Under a farm drone's frame hangs the container for 5 kg of pesticide granules, at 0.9 kg per litre. Heights count from the lower end of its outlet, whose axis is the machine's centre. The outlet is 84 mm outside and stands in a metering head with an 84.6 bore; an O-ring seals it at 16 mm, and three M4 screws hold it at 11 mm, 120° apart, the first to the right.

Two 7.94 mm rods cross it from side to side at 187 mm, 120 mm before and behind the axis, between brackets 205 mm apart. The frame's underside is at 238 mm. A canopy of 186 mm radius covers the frame and stays on while the container is filled. Screw caps of 85.2 mm bore are available; each runs on two opposite lugs, 2.5 high, 7.5 mm below the rim. Length may reach 750 mm. Loaded, the drone weighs 13 kg, and a flat landing at 1 m/s puts 370 N on each of its four legs, which is 11.6 g. With the container's own weight and the 0.8 kg metering head, that makes the load 740 N. Rain and sun act on it; 150 a year.

A closed vessel with narrow openings, at 150 a year, suits rotational moulding: the tool is simple and no core has to come out. HDPE resists pesticide, and left uncoloured it shows the level. Without pigment the sun makes it brittle, so the grade must be UV-stabilised. The wall is 2 mm.

The brackets limit the width to 202 mm, so the volume comes from a length of 680. That also brings two filler necks out to 240 mm before and behind the axis, clear of the canopy, so both ends can be filled evenly. The mould parts into a right and a left half, and the caps' lugs point sideways, along its opening. All three necks are moulded shut and then cut open.

Rotational moulding holds about 1%: ±2 mm on the width and ±0.8 on the outlet. At a width of 204 the brackets would leave only 1 mm, and the container might not go in; at 202 they leave 1 to 5 mm. The head's bore leaves only 0.6, too little for the outlet as it is moulded. So the outlet is cut open warm and cooled in an 84 mm ring, with an expanding plug inside. A plain plug would set only the inside, and a wall that varies by 20% would still move the outside by 0.8. The outlet is then gauged to 84 ± 0.4, which leaves at least 0.2 in the bore, and the mould's line is trimmed smooth where the O-ring sits.

The rods pass through 8.2 mm holes, whose play vents the vessel. Each of four holes takes 740 / 4 = 185 N on 16 mm², about 12 MPa. HDPE yields at 20 to 25 MPa, but at only some 14 when the sun has warmed it to 50 °C, so at a full 2 mm the holes hold, with little to spare in the heat. But a rotationally moulded wall varies by some 20%, and at 1.6 mm the stress is 185 / 12.7 = 14.6 MPa, too much at 50 °C. So 2 mm must be the least wall at these holes, gauged once they are drilled.

The long shape has its price. The floor rises 126 mm over 298 toward each end, only 23°, so emptying has to be tested.

The part in FreeCAD (millimetres):

```python
"""Hopper. z = 0 is the outlet's lower end, +y is forward and +x right; the levels among the constants count from the ground, 189 mm lower."""

import math
import FreeCAD as App
import Part
from FreeCAD import Vector

HOPPER_L, HOPPER_W, HOPPER_END_W, HOPPER_SIDE_L, HOPPER_WALL = 680, 202, 116, 340, 2  # the width varies by 2 either way, between brackets 205 apart
HOPPER_END_R, HOPPER_SIDE_R, HOPPER_EDGE_R, HOPPER_CROWN_IN = 42, 150, 12, 22
NECK_D, NECK_Z, FUNNEL_Z, BAND_Z, SHOULDER_Z, HOPPER_TOP = 84, 189, 215, 341, 385, 400
FILLER_Y, FILLER_TOP, NECK_LEAD_IN = 240, 417, 1  # a filler at each end: 7 to 8 litres pour in, and lie under the rotors' centre
NECK_LUG_D, NECK_LUG_H, NECK_LUG_Z, NECK_FLARE = 9, 2.5, 409.5, 1.5
ROD_HOLE = 8.2
ROD_Y = 120
ROD_Z = 376
COLLAR_SCREW_Z = 200
COLLAR_SCREW_ANGLES = (0, 120, 240)
NECK_HOLE = 4.2


def polar(radius, angle):
    """The point at that radius along a ray."""
    return Vector(radius * math.cos(math.radians(angle)), radius * math.sin(math.radians(angle)), 0)


FILLERS = [(0, -FILLER_Y), (0, FILLER_Y)]


def hopper_plan(share=1, inset=0):
    """The long eight-sided plan with round corners; as the share falls to 0 it closes on the round neck."""
    lean = math.degrees(math.atan2(HOPPER_W - HOPPER_END_W, HOPPER_L - HOPPER_SIDE_L))
    side = (HOPPER_W / 2 - HOPPER_SIDE_R, HOPPER_SIDE_L / 2 - HOPPER_SIDE_R * math.tan(math.radians(lean / 2)), HOPPER_SIDE_R, 0, lean)
    end = (HOPPER_END_W / 2 - HOPPER_END_R * math.tan(math.radians(45 - lean / 2)), HOPPER_L / 2 - HOPPER_END_R, HOPPER_END_R, lean, 90)
    front = [side, end] + [(-x, y, r, 180 - b, 180 - a) for x, y, r, a, b in (end, side)]
    ease = 0 if share else 1
    arcs = [[(Vector(share * x, share * y, 0) + polar(share * r + (1 - share) * NECK_D / 2 - inset, angle)) * way
             for angle in (a + ease, (a + b) / 2, b - ease)] for way in (1, -1) for x, y, r, a, b in front]
    edges = []
    for arc, following in zip(arcs, arcs[1:] + arcs[:1]):
        edges.append(Part.Arc(*arc).toShape())
        if share:
            edges.append(Part.LineSegment(arc[2], following[0]).toShape())
        else:
            middle = (arc[2] + following[0]).normalize() * (NECK_D / 2 - inset)
            edges.append(Part.Arc(arc[2], middle, following[0]).toShape())
    return Part.Wire(edges)


def hopper_body(wall=0):
    """Funnel, upright band, rounded shoulder and three necks as one solid; with a wall, the room inside."""
    blend, lift, steps = HOPPER_EDGE_R / 2, 0.6 * wall, [k / 4 for k in range(5)]
    level = lambda z, share=1, inset=0: hopper_plan(share, inset + wall).translated(Vector(0, 0, z - NECK_Z))
    throat = level(FUNNEL_Z + lift, 0)
    knee = [level(BAND_Z + lift + blend * (2 * t - 1), 1 - blend / (BAND_Z - FUNNEL_Z) * (1 - t) ** 2) for t in steps]
    shoulder = [level(SHOULDER_Z + (HOPPER_TOP - wall - SHOULDER_Z) * math.sin(1.35 * t) / math.sin(1.35), 1, HOPPER_CROWN_IN * (1 - math.cos(1.35 * t))) for t in steps]
    radius = NECK_D / 2 - wall

    neck = Part.makeCylinder(radius, FUNNEL_Z - NECK_Z + lift)
    band = Part.Face(knee[-1]).extrude(Vector(0, 0, SHOULDER_Z - BAND_Z - lift - blend))
    lofts = [Part.makeLoft(rows, True, False, False, 8) for rows in ([throat, knee[0]], knee, shoulder)]
    body = neck.multiFuse([band] + lofts).removeSplitter()

    fillers = []
    foot = NECK_LUG_D / 2 + 1 - 0.4 * wall
    for x, y in FILLERS:
        fillers.append(Part.makeCylinder(radius, FILLER_TOP - SHOULDER_Z, Vector(x, y, SHOULDER_Z - NECK_Z)))
        flare_top = HOPPER_TOP + NECK_FLARE - 0.4 * wall - NECK_Z
        fillers.append(Part.makeCone(radius + 3 * NECK_FLARE, radius, 3 * NECK_FLARE, Vector(x, y, flare_top - 3 * NECK_FLARE)))
        for way in (1, -1):
            fillers.append(Part.makeCone(foot, foot - NECK_LUG_H - 1, NECK_LUG_H + 1,
                                         Vector(x + way * (radius - 1), y, NECK_LUG_Z - NECK_Z), Vector(way, 0, 0)))
    return body.multiFuse(fillers).removeSplitter()


hopper = hopper_body()
outlet_edge = [e for e in hopper.Edges if e.CenterOfMass.z < 0.01]
hopper = hopper.makeChamfer(NECK_LEAD_IN, outlet_edge)
hopper = hopper.cut(hopper_body(HOPPER_WALL))

holes = [Part.makeCylinder(ROD_HOLE / 2, 2 * HOPPER_W, Vector(-HOPPER_W, side * ROD_Y, ROD_Z - NECK_Z), Vector(1, 0, 0))
         for side in (1, -1)]
for angle in COLLAR_SCREW_ANGLES:
    start = polar(NECK_D / 2 - 10, angle) + Vector(0, 0, COLLAR_SCREW_Z - NECK_Z)
    holes.append(Part.makeCylinder(NECK_HOLE / 2, 20, start, polar(1, angle)))

result = hopper.cut(holes)
Part.show(result)
```
